Two upright channel rails form the fixed stage of a forklift mast. Tie them together behind, at mid-height, so that they stay parallel; also give a tilt sensor its seat.

Datum: the mast's middle and the rails' back faces. The rails measure 600 mm over their webs' outer faces and 140 mm front to back. Two lift cylinders, 60 mm in diameter, stand ±268 mm from the middle, with centres 40 mm behind the datum. Moving stages pass up to 59 mm behind it. Stay within 125 mm behind it, because the mast tilts toward the truck, and within 335 mm of the middle, because of hoses. Your underside is 1,100 mm above the rails' feet; other lugs begin 80 mm higher.

The sensor has two M6 screws, 50 mm apart across the truck, on the middle. Sideways thrust on one rail sends 3 kN through the tie. 100 a year.

The cylinders and moving stages leave no straight path between the rails, so the tie goes round behind them as a flat U. Its cross strip is 40 mm deep and starts 72 mm behind the rails' backs, 2 mm clear of the cylinders. Two arms, 28 mm wide, reach forward along the webs' outer faces, where 65 mm of each is welded.

The outer corners are cut off at 45°. That leaves about 20 mm of width at each corner, the weakest section. If the rails gave no help in twisting, 3 kN on a lever of 149 mm would make 447,000 / 1,630 mm³ = 274 MPa there. S355 at 25 mm thickness takes it, with no great reserve.

The plate is laser-cut, and the sensor's two M6 threads are tapped into the middle of the strip.

The part in build123d (millimetres):

```python
"""Outer tie.

x runs across the truck from the mast's middle, y forward, z up from the tie's underside. The rails' back faces lie at y = 1315.
"""

from build123d import *

OUTER_X = 300
OUTER_TIE_X = 328
LIFT_Y = 1275
LIFT_D = 60
PLATE_T = 25
CASE_SCREWS = 50
TILT_SENSOR_AT = (0, 1223)
CUT = Mode.SUBTRACT
SIDES = (1, -1)


def mirrored(half):
    return half + [(-x, y) for x, y in reversed(half)]


def grid(w, h, centre=(0, 0)):
    return [(centre[0] + i * w / 2, centre[1] + j * h / 2) for i in (SIDES if w else (0,)) for j in (SIDES if h else (0,))]


def holes(d, points):
    with Locations(*points):
        Circle(d / 2, mode=CUT)


half = [(OUTER_TIE_X - 40, 1203), (OUTER_TIE_X, 1243), (OUTER_TIE_X, 1380), (OUTER_X, 1380), (OUTER_X, LIFT_Y - LIFT_D / 2 - 2)]
with BuildPart() as tie:
    with BuildSketch():
        Polygon(*mirrored(half), align=None)
        holes(6, grid(CASE_SCREWS, 0, TILT_SENSOR_AT))
    extrude(amount=PLATE_T)

result = tie.part
```
